A chain drive on a crane trolley has a guard in two lift-off halves; this part is the edge band of one, between two 1.5 mm side plates. Take the sprocket's centre as the datum. The band starts on a pad 575 mm below, which lies 362 to 488 mm out to one side. It ends 1,080 mm to the other side, where the second half's top is 370 mm up. The chain is 31 mm wide and passes at 265 mm radius. Bolt heads reach 23 mm from its mid-plane on one side. On the other, a drum flange of 680 mm diameter begins at 22.5 mm. A tensioner shoe rises to 357 mm. Each half, with its grips, must stay under 25 kg. Twenty are made a year.

The chain isn't the tightest neighbour: the drum flange cuts into the guard's width at 340 mm radius, and the tensioner shoe rises higher still. An inner radius of 367 mm clears the flange by 27 mm, and the top run at that height clears the tensioner shoe by 10 mm. The outer face then comes to 370 mm, level with the other half.

The band is a strip of 3 mm S235, 75 mm wide, laser cut and rolled. It rises 575 mm, turns through 90° and runs 1,080 mm across to the joint. Half its width, 37.5 mm, leaves 14.5 mm beside the bolt heads.

The side plates are thin, so the band has to be the frame that they, the foot and the grips are welded to. At 3 mm it weighs about 4 kg, a small part of the 25 kg.

CAD program (build123d, mm):

```python
"""Guard drum rim. The origin is at its foot, on the outer face and midway across the width.
x points up and z toward the joint, so the sprocket's centre is at x = 575, z = 370."""

from math import cos, radians, sin
from build123d import *

PAD_T = 15
TRUCK_SEAT_H = 1180
SEAT_T = 20
LOAD_PAD = (580, 300, 30)
CELL_TALL = 150
FRAME_LOW_H = TRUCK_SEAT_H + SEAT_T + CELL_TALL + LOAD_PAD[2]
CROSS_BEAM = (400, 400, 8)
FRAME_TOP_H = FRAME_LOW_H + CROSS_BEAM[1]
DECK_T = 10
DECK_H = FRAME_TOP_H + DECK_T
AXIS_H = 2380
DRUM_X = -780
CHAIN_GUARD_R = 370
CHAIN_GUARD_W = 75
GUARD_SPLIT_X = 300
GUARD_RIM_T = 3


def polar(radius, angle, centre=(0, 0)):
    return centre[0] + radius * cos(radians(angle)), centre[1] + radius * sin(radians(angle))


def bent_section(legs, radius, angle, t):
    """A strip seen on edge: it starts along x and folds up by angle between its legs."""
    with BuildSketch(Plane.XZ) as section:
        with BuildLine():
            point, way = (0, 0), 0
            Line(point, (0, t))
            for i, leg in enumerate(legs):
                end = polar(leg, way, point)
                for rise in (0, t):
                    Line(polar(rise, way + 90, point), polar(rise, way + 90, end))
                if i < len(legs) - 1:
                    centre = polar(radius + t, way + 90, end)
                    for r in (radius, radius + t):
                        CenterArc(centre, r, way - 90, angle)
                    way += angle
                    point = polar(radius + t, way - 90, centre)
            Line(end, polar(t, way + 90, end))
        make_face()
    return section.sketch


def guard_rim_legs(shaft_x):
    return AXIS_H - DECK_H - PAD_T, abs(GUARD_SPLIT_X - shaft_x)


shaft_x = DRUM_X

with BuildPart() as rim:
    extrude(bent_section(guard_rim_legs(shaft_x), CHAIN_GUARD_R - GUARD_RIM_T, 90, GUARD_RIM_T), amount=CHAIN_GUARD_W / 2, both=True)

result = rim.part
```
